Four hinge bearings per machine, 600 a year, need a holder that closes the hinge to the outside and comes off with hand tools.

The datum is the outer face of the plate that carries the holder. The bearing is 52 mm outside and 23 mm wide, and its inner face lies 22 mm inside the datum. A shim 0.5 mm thick lies behind its outer ring. On the inner ring sits a turning cap, 30 mm across and 6 mm thick, which nothing may touch.

Two holders go into round holes of 64.1 mm. The other two go into slots 64.3 mm high and 67.3 mm long, where they must shift 1.5 mm each way to set the arm plumb. All plates have four M8 threads on a 64 mm square. Their screws are M8x20 of class 10.9, with flanged button heads 17.8 mm across. In the slots the load runs mostly lengthwise; there an M6 screw through the plate's edge sets the shift, and bears on the spigot from the side to which the stretched arm pulls it. The load is 8 kN across the bearing. The halls are dusty.

One piece can be seat, flange and dust cover at once. It is sawn from 90 mm square aluminium bar, turned and drilled, then anodised. 6061-T6 is ample: 8,000 N over 52 × 23 mm is 7 MPa.

The spigot is 63.95 mm across and 22 mm long, so its mouth is level with the bearing's inner face. The seat is 52.02 mm, a sliding fit, and 23.5 mm deep for bearing and shim. Behind it a 32 mm pocket reaches to 30 mm and leaves the turning cap 1 mm all round and at its end. A 2 mm wall closes the outside.

The square flange is 10 mm thick and keeps the bar's own flats; only its corners are turned. Its four holes are 11 mm, which gives an M8 screw the 1.5 mm of shift each way. At full shift a plain 13 mm head would no longer cover such a hole; the 17.8 mm flange does. So one pattern serves both round holes and slots. Along a slot the screws hold by friction: at 25 Nm each clamps with about 15 kN, and four of them at a friction of 0.15 hold 9 kN, against 8 kN. That is a thin margin, so the M6 screw stays set against the spigot.

CAD program (CadQuery, mm):

```python
"""Bearing cartridge. z runs outward from the spigot's mouth; the datum, the plate's outer face, is at z = 22."""

import cadquery as cq

SEAT_PLAY = 0.02
PIVOT_BEARING = (25, 52, 23)
SEAT_D, BEARING_W = PIVOT_BEARING[1] + SEAT_PLAY, PIVOT_BEARING[2]
CAP_T = 6
PIVOT_SHIM = (42, 51.9, 0.5)  # DIN 988, behind the outer ring; picked at assembly to the hinge's measured width
SPIGOT_L = 22
PIVOT_LIP = 46
CARTRIDGE, CARTRIDGE_T, CARTRIDGE_CORNER, CARTRIDGE_PITCH, CARTRIDGE_SPIGOT, LEVEL_TRAVEL = 90, 10, 116, 64, 64, 1.5
CAP_ROOM, CAP_ROOM_DEPTH = 32, BEARING_W + CAP_T + 1  # inside the cartridge


def corners(w, h):
    return [(x * w / 2, y * h / 2) for x in (-1, 1) for y in (-1, 1)]


CARTRIDGE_SCREWS = corners(CARTRIDGE_PITCH, CARTRIDGE_PITCH)


def make_bearing_cartridge():
    spigot, seat, top = CARTRIDGE_SPIGOT - 0.05, BEARING_W + PIVOT_SHIM[2], SPIGOT_L + CARTRIDGE_T
    plate = (
        cq.Workplane("XY", origin=(0, 0, SPIGOT_L))
        .rect(CARTRIDGE, CARTRIDGE)
        .extrude(CARTRIDGE_T)
        .intersect(cq.Workplane("XY").circle(CARTRIDGE_CORNER / 2).extrude(top))
    )
    body = cq.Workplane("XY").circle(spigot / 2).extrude(SPIGOT_L).faces("<Z").edges().chamfer(1).union(plate)
    for d, depth in ((SEAT_D, seat), (PIVOT_LIP, seat + 1), (CAP_ROOM, CAP_ROOM_DEPTH)):
        body = body.cut(cq.Workplane("XY").circle(d / 2).extrude(depth))
    return (
        body.faces("<Z")
        .edges(cq.selectors.RadiusNthSelector(0))
        .chamfer(0.5)
        .copyWorkplane(cq.Workplane("XY", origin=(0, 0, top)))
        .pushPoints(CARTRIDGE_SCREWS)
        .hole(8 + 2 * LEVEL_TRAVEL)
    )


result = make_bearing_cartridge()
```
